- Rocking lever that presses a small bearing onto a pin; a thumb on its tail lifts the bearing.
- Datum: pivot axis, lever level; x towards the tail, z up.
- Pivot pin 5.96 mm, in a fork 7.9 mm wide.
- Bearing axle 4.46 mm at x −29.5, z 1. It slides lengthwise and is locked from above.
- Spring Ø7.6 pushes up at x 8.5, z 4.5: 75 N level, 124 N at most.
- Upright stop faces on the bracket, both below z −9: x 2 limits nose-down at 12.4°, x 15 limits nose-up at 20°.
- The thinnest pin leaves 0.56 mm of nose travel before the lower stop.
- Collars Ø20 turn below, centred at x −18.25 and −40.75, z −13.7.
- Thumb force 30 N at most; must survive 40 N.
- 600 a year.

All the functions lie in one plane, so the lever is a flat profile, laser-cut from C45 plate and ground to 7.8 mm. That gives 0.1 mm of play in the fork and leaves 1.9 mm beside the M4 thread that locks the axle.

The thumb hollow is centred about 54 mm from the pivot. With the spring at 124 N on an arm of 9.5 mm, opening takes about 22 N.

A lug below the pivot meets the lower stop, and a heel meets the upper one. An error at the lug grows up to 29.5/9 = 3.3 times at the nose, so its face is held within 0.03 mm of the pivot. That uses 0.1 mm of the 0.56 mm. The laser can't hold 0.03 mm, so it leaves 0.3 mm on this face, to be milled off once the pivot hole is reamed.

The nose reaches only 3.5 mm below the axle's centre, in an arc of radius 3.76 mm, to clear the collar at the lower stop by a nominal 0.2 mm. Pivot and axle holes are reamed in one set-up to keep them parallel.

The model, in OpenSCAD:

```openscad
// Lever, about the pivot. The profile lies in x and y: y here is the brief's z, and z runs along the pivot's axis.

$fn = 96;

AXLE_D = 4.5;
PIVOT_D = 6;
PIVOT_X = 29.5;
NOSE_UP = 1;
NOSE_W = 8;
NOSE_R = 3.5;
NOSE_TOP = 10;
LEVER_T = 7.8;
LEVER_SHUT = -12.4;  // with no pin under the bearing, its lug meets the bracket here and nothing touches the collars
LEVER_OPEN = 20;
LUG_X = 2;
LUG = [-5, -12];  // the lever's two stop faces, where they meet the bracket
HEEL = [-16, -8.5];
SEAT_Z = 4.5;
SPRING_X = 8.5;
BRACKET_X1 = 15;

ARC_STEPS = 32;
eps = 0.01;

function turn(p, a) = [p.x * cos(a) - p.y * sin(a), p.x * sin(a) + p.y * cos(a)];

// Points between a and b on the arc from a through m to b, without its ends.
function arc(a, m, b) =
    let (
        u = m - a,
        v = b - a,
        k = u.x * v.y - u.y * v.x,
        c = a + [v.y * (u * u) - u.y * (v * v), u.x * (v * v) - v.x * (u * u)] / (2 * k),
        r = norm(a - c),
        from = atan2(a.y - c.y, a.x - c.x),
        ccw = (atan2(b.y - c.y, b.x - c.x) - from + 720) % 360,
        sweep = k > 0 ? ccw : ccw - 360
    )
    [for (i = [1 : ARC_STEPS - 1])
        let (t = from + sweep * i / ARC_STEPS)
        c + r * [cos(t), sin(t)]];

// The same by radius: it bulges to the left of the way from a to b, or to the right if r < 0.
function radius_arc(a, b, r) =
    let (
        d = b - a,
        sagitta = sign(r) * (abs(r) - sqrt(r * r - d * d / 4))
    )
    arc(a, (a + b) / 2 + sagitta * [-d.y, d.x] / norm(d), b);

module lever_outline() {
    left = -PIVOT_X - NOSE_W / 2;
    right = -PIVOT_X + NOSE_W / 2;
    nose = [NOSE_R - PIVOT_X, NOSE_UP];
    heel = [for (z = HEEL) turn([BRACKET_X1, z], LEVER_OPEN)];
    lug = [for (z = LUG) turn([LUG_X, z], LEVER_SHUT)];

    polygon(concat(
        [[left, NOSE_UP], [left, NOSE_TOP], [right, NOSE_TOP], [1, 11.5], [41.5, 7]],
        radius_arc([41.5, 7], [66, 0.5], -22),  // thumb hollow
        [[66, 0.5], [67, -2.5], [56.5, -5.5]],
        radius_arc([56.5, -5.5], heel[0], -40),
        // heel, spring seat and lug
        heel,
        [[SPRING_X + 4, SEAT_Z], [SPRING_X - 4, SEAT_Z], [4.3, -1], [3.5, -3.5]],
        lug,
        [[-4, -11.5], [-4, -2.5]],
        radius_arc([-4, -2.5], nose, -15.5),  // arch over the collar
        [nose],
        arc(nose, [-PIVOT_X, NOSE_UP - NOSE_R], [left, NOSE_UP])
    ));
}

module lever() {
    difference() {
        linear_extrude(LEVER_T, center = true) lever_outline();
        cylinder(d = PIVOT_D, h = LEVER_T + 2 * eps, center = true);
        translate([-PIVOT_X, NOSE_UP, 0]) {
            cylinder(d = AXLE_D, h = LEVER_T + 2 * eps, center = true);
            rotate([-90, 0, 0]) cylinder(d = 4, h = NOSE_TOP);
        }
    }
}

lever();
```
